- Sets the height of a motor's rotating bell above its upper ball bearing.
- Datum: the shaft's axis and the top face of the bearing.
- Shaft: 11.98 mm in diameter.
- Bearing: the inner ring, which turns with the shaft, is 17.1 mm across on its top face. The seal and outer ring, which stand still, begin at 17.2.
- The bell's flat underside is 3 mm above the bearing.
- Load: bearing preload and the rotor's weight in a hard landing, taken as 100 N together, pressing the two faces towards each other. Propeller thrust pulls the other way and is taken elsewhere.
- Turns at up to 4,000 rpm, in damp air.
- Four in each aircraft, 600 a year.

Only the inner ring may be touched, so the outside is 16.5 mm. That leaves 0.3 mm to the ring's edge, and the spacer stays off the seal even when it sits off centre by its play. The bore is 12.2 mm and slides over the shaft without having to locate on it.

The face left is 97 mm², so 100 N makes about 1 MPa. Aluminium is ample and light on a rotor that will be balanced.

What matters is that the 3 mm length is even all round, because a wedge would tilt the bell. The spacer is turned from 6061 bar with both faces cut, so that they run true to each other.

The model, in CadQuery:

```python
"""Bell spacer. z runs up the shaft's axis; the bearing's top face is at z = 68, the bell's underside at 71."""

import cadquery as cq

MOUNT_TOP = 24
SHAFT_D = 12
SPACER_BORE = SHAFT_D + 0.2
CARRIER_Z = (MOUNT_TOP - 2, 68)
BELL_UNDER = 71

result = (
    cq.Workplane("XY", origin=(0, 0, CARRIER_Z[1]))
    .circle(16.5 / 2)
    .circle(SPACER_BORE / 2)
    .extrude(BELL_UNDER - CARRIER_Z[1])
)
```
